We need 1,000 arms a year for a folding quadcopter. The arm carries a motor 163.5 mm from its pivot and must be light and stiff.

Datum: the pivot, a 4 mm shoulder screw; x runs to the motor. The root swings in a 7 mm gap between plates, with a 0.5 mm wear shim on each face. The plates cover it to 6.5 mm outboard. An M3 screw at x −15 locks the arm open. Flat stops touch the root's sides 8 mm from its centre line, between x −13 and 13.

The motor's foot is 26 mm across, with four M3 threads, 4 mm deep, on a 19 mm circle. A 7 mm washer and a screw head stand out 2 mm below its centre. Worst load: 32 N upward and 0.55 N m about the motor's axis.

Three wires in an 8.6 mm wide cover lie along the top. A guard for the tip has a 3.1 mm stud, 4 mm long, 15 mm beyond the motor's axis, to be pressed into a 3 mm hole.

Bending by the motor's thrust governs. The gap and shims leave 6 mm of thickness, so I mill the arm from 6 mm 7075-T6 plate and anodise it.

The shank is 14 mm wide, with a channel 8 mm wide and 5 mm deep in the underside. That leaves a 1 mm top and two 3 mm legs, about half the solid section's mass. Where the full channel starts, 32 N × 137.5 mm over 43.3 mm³ gives 102 MPa, far below yield. The flat top remains for the wires.

The root stays solid and 16 mm wide where the plates, screws and stops bear. Its end is round, so it can turn. Pivot and lock holes, 4 and 3.2 mm, have lead-ins.

At the motor the arm widens to about 22.5 mm. An 8 mm hole clears the washer and screw head. Counterbores 1.5 mm deep take the motor screws' heads. The tip narrows to save mass and has a blind 3 mm hole for the guard's stud.

The model, in build123d:

```python
"""Rear arm."""

from math import cos, radians
from build123d import *

SIDES = (1, -1)
ARM_T = 6
M3_CLEAR = 3.4
LEAD_IN = 0.3
PIVOT_D = 4
REAR_LENGTH = 163.5
ARM_W, ROOT_W, ROOT_TAIL, ROOT_END, ROOT_BLEND = 14, 16, 13, 13, 7
LOCK_REACH, LOCK_HOLE = 15, 3.2  # lock screw inboard of the pivot
CHANNEL_W, CHANNEL_DEEP, CHANNEL_FROM, CHANNEL_SHORT = 8, 5, 22, 14  # in the arm's underside
PAD = [(-23, ARM_W / 2), (-14, 8.2), (-8, 11.4), (0, 10), (8, 11.4), (21, 3.5)]  # half outline about the motor
PAD_R, PAD_HOLE = 3, 8
MOTOR_PCD = 19  # standard 19 mm motor pattern, 4 x M3
HEAD_BORE, HEAD_DEEP = 6.2, 1.5  # the motor screws' heads bear on the arm itself
STUD_X = 15
STUD_D = 3
STUD_L = 4


def square(pitch, x=0):
    return [(x + i * pitch / 2, j * pitch / 2) for i in (-1, 1) for j in SIDES]


MOTOR_SCREWS = square(MOTOR_PCD * cos(radians(45)))


def channel(length):
    with BuildSketch(mode=Mode.PRIVATE) as shape:
        with Locations(((CHANNEL_FROM + length - CHANNEL_SHORT) / 2, 0)):
            SlotOverall(length - CHANNEL_SHORT - CHANNEL_FROM, CHANNEL_W)
    return shape.sketch


def from_below(places):
    return [Location((x, y, 0), (180, 0, 0)) for x, y in places]


length = REAR_LENGTH

half = [(-ROOT_TAIL, ROOT_W / 2), (ROOT_END, ROOT_W / 2), (ROOT_END + ROOT_BLEND, ARM_W / 2), *[(length + x, y) for x, y in PAD]]
with BuildPart() as part:
    with BuildSketch() as outline:
        Polygon(*[(x, -y) for x, y in half], *half[::-1], align=None)
        fillet([v for v in outline.vertices() if v.X > 0], PAD_R)
        with Locations((-ROOT_TAIL, 0)):
            Circle(ROOT_W / 2)
    extrude(amount=ARM_T)
    extrude(channel(length), CHANNEL_DEEP, mode=Mode.SUBTRACT)
    for x, d in ((0, PIVOT_D), (-LOCK_REACH, LOCK_HOLE)):
        with Locations(*from_below([(x, 0)])):
            CounterSinkHole(d / 2, d / 2 + LEAD_IN, counter_sink_angle=90)
    with Locations((length, 0)):
        Hole(PAD_HOLE / 2)
        with Locations(*from_below(MOTOR_SCREWS)):
            CounterBoreHole(M3_CLEAR / 2, HEAD_BORE / 2, HEAD_DEEP)
        with Locations(*from_below([(STUD_X, 0)])):
            CounterSinkHole(STUD_D / 2, STUD_D / 2 + LEAD_IN, STUD_L + 0.5, counter_sink_angle=90)

result = part.part
```
